Two circuit boards have to sit side by side above the servo drive in the base of a delivery robot. Please design what carries them.

Datum is the middle of the drive, x across and y along. Four standoffs with M4 threads rise 45 above the chassis at (±88, ±24); the drive under them is 36 high. Each board is 94 x 124, centred at x ±49, with four 3.2 holes on 84 x 96, and needs 8 of air underneath for its solder side. The boards weigh well under 1 kg together and get unplugged by hand from above. To the right a controller's case begins at x −115, and two posts stand ahead of y −69. The space is dry and closed. 200 a year.

The load is only two light boards and a hand on their plugs, so a flat sheet does it: aluminium 5052, 1.9 thick, laser-cut with no folds. It lies on the four standoffs, 9 above the drive.

At 200 x 126 it reaches just past the boards, which together cover 192 x 124, so their edges are protected when somebody works beside them. It still stays 15 clear of the controller's case and 6 clear of the posts.

The four mounting holes are 4.5 for M4. Eight more, at x ±7 and ±91 and y ±48, are 4.2 and take pressed-in M3 standoffs. Their length counts from the sheet's underside, so standoffs of 8 would leave only 6.1 of air under the boards, 1.9 too little. The sheet's own four M4 screws also lie under the boards, with button heads 2.2 high: over them standoffs of 10 would leave 5.9, and standoffs of 12 still only 7.9. They must be 14 long, which leaves 9.9 over the heads and 12.1 elsewhere. With these the boards are screwed from above only, and nobody has to hold a nut over the drive. The seats for the standoffs are drilled rather than laser-cut, so that the press fit has a round, true hole.

The model, in FreeCAD:

```python
"""Board deck. Its underside is z = 0, and the middle of the drive lies at x = 0, y = -26."""

import FreeCAD as App
import Part
from FreeCAD import Vector

SIDES = (1, -1)
CLEAR = {3: 3.4, 4: 4.5, 5: 5.5, 6: 6.6, 8: 9, 10: 11}  # clearance holes
DECK_T = 1.9
DECK = (200, 126)
DECK_Y = -26
DECK_POSTS = [(s * 88, DECK_Y + t * 24) for t in SIDES for s in SIDES]
BOARD_HOLES = (84, 96)
BOARD_X = 49
CLINCH = {3: 4.2, 4: 5.4, 5: 6.4}


def grid(size, at=(0, 0)):
    """The four corners of a hole pattern."""
    return [(at[0] + s * size[0] / 2, at[1] + t * size[1] / 2) for s in SIDES for t in SIDES]


def holes_in(holes):
    """Circles for {diameter: places}."""
    circles = []
    for d, places in holes.items():
        for x, y in places:
            edge = Part.Circle(Vector(x, y, 0), Vector(0, 0, 1), d / 2).toShape()
            circles.append(Part.Face(Part.Wire([edge])))
    return Part.makeCompound(circles)


BOARD_POSTS = [p for s in SIDES for p in grid(BOARD_HOLES, (s * BOARD_X, DECK_Y))]
size = DECK
radius = 6
at = (0, DECK_Y)
holes = {CLEAR[4]: DECK_POSTS, CLINCH[3]: BOARD_POSTS}
thickness = DECK_T

holes = holes_in(holes)
corner = Vector(at[0] - size[0] / 2, at[1] - size[1] / 2, 0)
plate = Part.makeBox(size[0], size[1], thickness, corner)
upright = [e for e in plate.Edges if e.BoundBox.ZLength > thickness / 2]
plate = plate.makeFillet(radius, upright)
plate = plate.cut(holes.extrude(Vector(0, 0, thickness)))

result = plate
Part.show(result)
```
